A robot's wrist rolls about one axis and bends about another that crosses it. This part links the two. Datum: the crossing point; z along the roll axis toward the tool, x along the bend axis.
- Roll reducer at z = −190: spigot 130 mm, ten M10 threads at 55 mm radius.
- Bend reducer at x = 37: spigot 116 mm, six M10 screws at 45 mm radius, one 10 mm dowel.
- Opposite, at x = −49, the tool fork turns in a 45 × 58 × 7 mm bearing with a seal of equal outside diameter.
- Inside, a 30 mm shaft on the roll axis, in a 42 × 7 mm bearing near z = −70, drives a 60 mm bevel pair in oil. The oil stays apart from the roll reducer's. A wave spring, 2 mm high as fitted, lies between that bearing and its shoulder.
- A second shaft, inside the first, drives a 40 mm bevel pair. Its output leaves through the fork's hollow journal, which is 45 mm thick and reaches in to x = −31.
- The fork swings ±125°. Its head then stops against this part 105 mm from the bend axis, with up to 17 kN.
- Bending 100 mm behind the crossing: 2.7 kN m at peak. 600 a year; coolant splash.
- Zeroing feelers enter 4 mm notches at zero roll and zero bend: one in the neck flange's rim at y = 72, one in the left end's rim, 80° from +z toward −y. The neck has an M10 × 1 oil plug.

The fork's head must swing past on both sides, so the body is a round head on a slim neck. Behind the crossing the neck is an oval of 74 × 58 mm round a 44 mm bore.

There its section modulus is π/4 × (37 × 29³ − 22⁴) / 29 = 18,100 mm³, and 2.7 kN m gives 149 MPa. Ductile iron carries that and casts well in this shape. An angled core forms the way from the neck into the bevel room. The three ends are then milled.

The neck flange is 144 mm across, with the 130 mm pilot sunk into it. The bore steps down from there: a 47 mm seat for two seals back to back, which part the oils, then the 42 mm bearing seat.

The right end widens to a cone for the 116 mm pilot. The left end holds bearing and seal in one 58 mm bore. Flat pads on the neck take buffers for the fork's stop.

The part in CadQuery (millimetres):

```python
"""Wrist body."""

import math
import cadquery as cq


def polar(r, angle):
    return r * math.cos(math.radians(angle)), r * math.sin(math.radians(angle))


CLEAR = {10: 11}  # ISO 273
TIGHT = 0.02
LEAD_IN = 0.5
RECESS = 4
DOWEL = (10, 24)
SEATS = {"6806": (30, 42, 7), "6809": (45, 58 - TIGHT, 7)}  # N7 or H7
CORD, CORD_GROOVE = 2, (3, 1.5)  # O-rings in faces, squeezed by a quarter: width and depth of the groove
RING_BORES = {"Carrier": 70, "Wrist": 106}
DRAFT = 2
PLUG_D = 10
PLUG_SEAT = 16
ZERO_NOTCH = (4, 12)  # the probe pushes the feeler into it at A1 0, A2 -90, A3 90, A4 0, A5 0: width, length
POST_ANGLES = tuple(a + side * 13 for a in (90, 210, 330) for side in (-1, 1))
NECK_ANGLES = tuple(a + k * 25 for a in (0, 180) for k in range(-2, 3))
GEAR_4_OUTPUT, GEAR_5_OUTPUT = 130, 116
A4_FACE = -190
MITRE_HUB, MITRE_BACK = 39, 46
NECK_ROWS = [(-176, 44, 44), (-150, 41, 38), (-120, 38, 30), (-98, 37, 29), (-75, 36, 34), (-50, 38, 39), (-25, 39, 40), (0, 39, 40)]  # z, half width, half height
NECK_R, NECK_SEAT, NECK_COLLAR = 72, -176, (46, 6)
NECK_FLANGE = [(NECK_R, A4_FACE - RECESS), (NECK_R, NECK_SEAT), (NECK_COLLAR[0], NECK_SEAT), (NECK_COLLAR[0], NECK_SEAT + NECK_COLLAR[1]),
               (36, -150)]
NOSE = [(46, -49), (46, -44, 2), (35, -34, 4), (35, -17, 4), (64, 17), (67, 17), (67, 40)]  # radius, x
A5_FACE, WRIST_ROOM, NECK_BORE, CARTRIDGE_WAY = 37, 33.5, 38, -26
NECK_WAY, NECK_STEP_Z, NECK_BEARING_Z, FORK_SEAL = 44, -84, -72, (45, 58, 5)
NECK_SEAL = (30, 47, 7)
NECK_SEAL_Z = A4_FACE + 7.5
WAVE_FITTED = 2
NECK_SHOULDER = NECK_BEARING_Z + SEATS["6806"][2] + WAVE_FITTED
NECK_BUFFER = (44, 28, 5)  # the fork's head stops on them

# Profile planes: local x is the radius, local y runs along the axis
UPRIGHT = cq.Plane((0, 0, 0), (1, 0, 0), (0, -1, 0))
ACROSS = cq.Plane((0, 0, 0), (0, 1, 0), (0, 0, -1))


def outline(points):
    """A sketch from corners (x, y) or (x, y, radius)."""
    sketch = cq.Sketch().polygon([p[:2] for p in [*points, points[0]]])
    for p in points:
        if len(p) == 3:
            corner = cq.selectors.NearestToPointSelector((p[0], p[1], 0))
            sketch = sketch.vertices(corner).fillet(p[2]).reset()
    return sketch


def solid_of(side, plane=UPRIGHT):
    """Revolves a side line, filled in to the axis."""
    profile = outline([(0, side[0][1]), *side, (0, side[-1][1])])
    return cq.Workplane(plane).placeSketch(profile).revolve(360, (0, 0, 0), (0, 1, 0))


def bore(d, mouth, floor, plane=UPRIGHT):
    """A seat with a lead-in chamfer at its mouth."""
    inward = math.copysign(LEAD_IN, floor - mouth)
    return solid_of([(d / 2 + LEAD_IN, mouth), (d / 2, mouth + inward), (d / 2, floor)], plane)


def block(plane, length, width, corner, depth):
    """An oblong cast block whose face is the plane, with draft toward its root."""
    by = depth * math.tan(math.radians(DRAFT))
    face = cq.Sketch().rect(length, width).vertices().fillet(corner)
    root = cq.Sketch().rect(length + 2 * by, width + 2 * by).vertices().fillet(corner + by)
    return cq.Workplane(plane).placeSketch(face, root.moved(cq.Location(cq.Vector(0, 0, -depth)))).loft(ruled=True)


def eased(rows, count):
    """Rows at even steps, on curves that pass through the given ones without overshoot."""
    steps = [math.hypot(b[0] - a[0], max(abs(v - u) for u, v in zip(a[1:], b[1:]))) for a, b in zip(rows, rows[1:])]
    rates = [[(v - u) / h for u, v in zip(a, b)] for a, b, h in zip(rows, rows[1:], steps)]
    slopes = [rates[0], *([2 * p * q / (p + q) if p * q > 0 else 0 for p, q in zip(a, b)] for a, b in zip(rates, rates[1:])), rates[-1]]
    starts, out = [sum(steps[:k]) for k in range(len(steps) + 1)], []
    for i in range(count):
        s = i * starts[-1] / (count - 1)
        k = min(sum(start <= s for start in starts), len(steps)) - 1
        t, h = (s - starts[k]) / steps[k], steps[k]
        out.append([(1 + 2 * t) * (1 - t) ** 2 * a + t * (1 - t) ** 2 * h * p + t * t * (3 - 2 * t) * b + t * t * (t - 1) * h * q
                    for a, b, p, q in zip(rows[k], rows[k + 1], slopes[k], slopes[k + 1])])
    return out


def ellipse(z, half_x, half_y):
    """An elliptic section of two splines, through points at even steps along the curve."""
    turns = [k * math.pi / 400 for k in range(401)]
    fine = [cq.Vector(half_x * math.sin(t), -half_y * math.cos(t), z) for t in turns]
    run = [0]
    for a, b in zip(fine, fine[1:]):
        run.append(run[-1] + (b - a).Length)
    step = run[-1] / 12
    points = [fine[0]]
    for k in range(1, 12):
        i = sum(r <= k * step for r in run) - 1
        points.append(fine[i] + (fine[i + 1] - fine[i]) * ((k * step - run[i]) / (run[i + 1] - run[i])))
    points.append(fine[-1])
    edges = []
    for side in (1, -1):
        spots = [cq.Vector(side * p.x, side * p.y, z) for p in points]
        ways = [cq.Vector(side * step, 0, 0), cq.Vector(-side * step, 0, 0)]
        edges.append(cq.Edge.makeSpline(spots, tangents=ways, parameters=list(range(13)), scale=False))
    return cq.Wire.assembleEdges(edges)


# Skin
neck = cq.Solid.makeLoft([ellipse(*row) for row in eased(NECK_ROWS, 14)])
body = cq.Workplane(obj=neck).union(solid_of(NECK_FLANGE)).union(solid_of(NOSE, ACROSS))
for way in (1, -1):
    pad = cq.Plane((0, way * 31, -105), (1, 0, 0), (0, way, 0))
    body = body.union(block(pad, NECK_BUFFER[0] + 2, NECK_BUFFER[1] + 2, 4, 16))

# Room for the gears
hub = MITRE_HUB / 2 + 3
room = solid_of([(NECK_BORE / 2, A4_FACE - 40), (NECK_BORE / 2, -MITRE_BACK - 6), (hub, -MITRE_BACK - 2), (hub, -39),
                 (WRIST_ROOM, -32, 3), (WRIST_ROOM, 4, 5), (WRIST_ROOM - 10, 12)])
room = room.union(solid_of([(24, -30), (27, -16), (WRIST_ROOM + 1, -3, 8), (WRIST_ROOM + 1, A5_FACE + 40)], ACROSS))
body = body.cut(room)

# Seats and notch along the neck
body = (
    body.cut(bore(GEAR_4_OUTPUT, A4_FACE - RECESS, A4_FACE))
    .cut(bore(NECK_SEAL[1], A4_FACE, NECK_SEAL_Z + NECK_SEAL[2]))
    .cut(bore(NECK_WAY, A4_FACE, NECK_STEP_Z))
    .cut(bore(SEATS["6806"][1], NECK_STEP_Z, NECK_SHOULDER))
    .cut(cq.Workplane("XY", origin=(0, NECK_R, A4_FACE - RECESS)).circle(ZERO_NOTCH[0] / 2).extrude(ZERO_NOTCH[1]))
)

# Seats and notch across the wrist
left, (_, outside, width) = NOSE[0][1], SEATS["6809"]
nose_end = cq.Workplane("YZ", origin=(left, 0, 0))
body = (
    body.cut(bore(GEAR_5_OUTPUT, NOSE[-1][1], A5_FACE, ACROSS))
    .cut(bore(outside, left, left + width + FORK_SEAL[2], ACROSS))
    .cut(nose_end.circle((outside - 6) / 2).extrude(CARTRIDGE_WAY - left))
    .cut(cq.Workplane("YZ", origin=(left, *polar(NOSE[0][0], 170))).circle(ZERO_NOTCH[0] / 2).extrude(ZERO_NOTCH[1]))
)

# O-ring grooves
groove, depth = CORD_GROOVE
r4, r5 = [(RING_BORES[name] + CORD) / 2 for name in ("Carrier", "Wrist")]
body = body.cut(
    cq.Workplane("XY", origin=(0, 0, A4_FACE)).circle(r4 + groove / 2).circle(r4 - groove / 2).extrude(depth)
).cut(
    cq.Workplane("YZ", origin=(A5_FACE, 0, 0)).circle(r5 + groove / 2).circle(r5 - groove / 2).extrude(-depth)
)

# A4 screws
body = body.cut(
    cq.Workplane("XY", origin=(0, 0, NECK_SEAT))
    .pushPoints([polar(55, a) for a in NECK_ANGLES])
    .circle(CLEAR[10] / 2)
    .extrude(A4_FACE - NECK_SEAT - 1)
)

# A5 screws: threads are plain at their major diameter, with the tap drill running on below
posts = [polar(45, a) for a in POST_ANGLES]
for d, deep in ((10, 18), (8.5, 21)):
    body = body.cut(cq.Workplane("YZ", origin=(A5_FACE, 0, 0)).pushPoints(posts).circle(d / 2).extrude(-deep))

# A5 dowel
body = body.cut(
    cq.Workplane("YZ", origin=(A5_FACE, 0, 0))
    .pushPoints([polar(45, 30)])
    .circle((DOWEL[0] - TIGHT) / 2)
    .extrude(-DOWEL[1] / 2)
)

# Oil plug
for d, deep in ((PLUG_SEAT, 4), (PLUG_D, 21)):
    body = body.cut(cq.Workplane("YZ", origin=(41, 0, -140)).circle(d / 2).extrude(-deep))

result = body
```
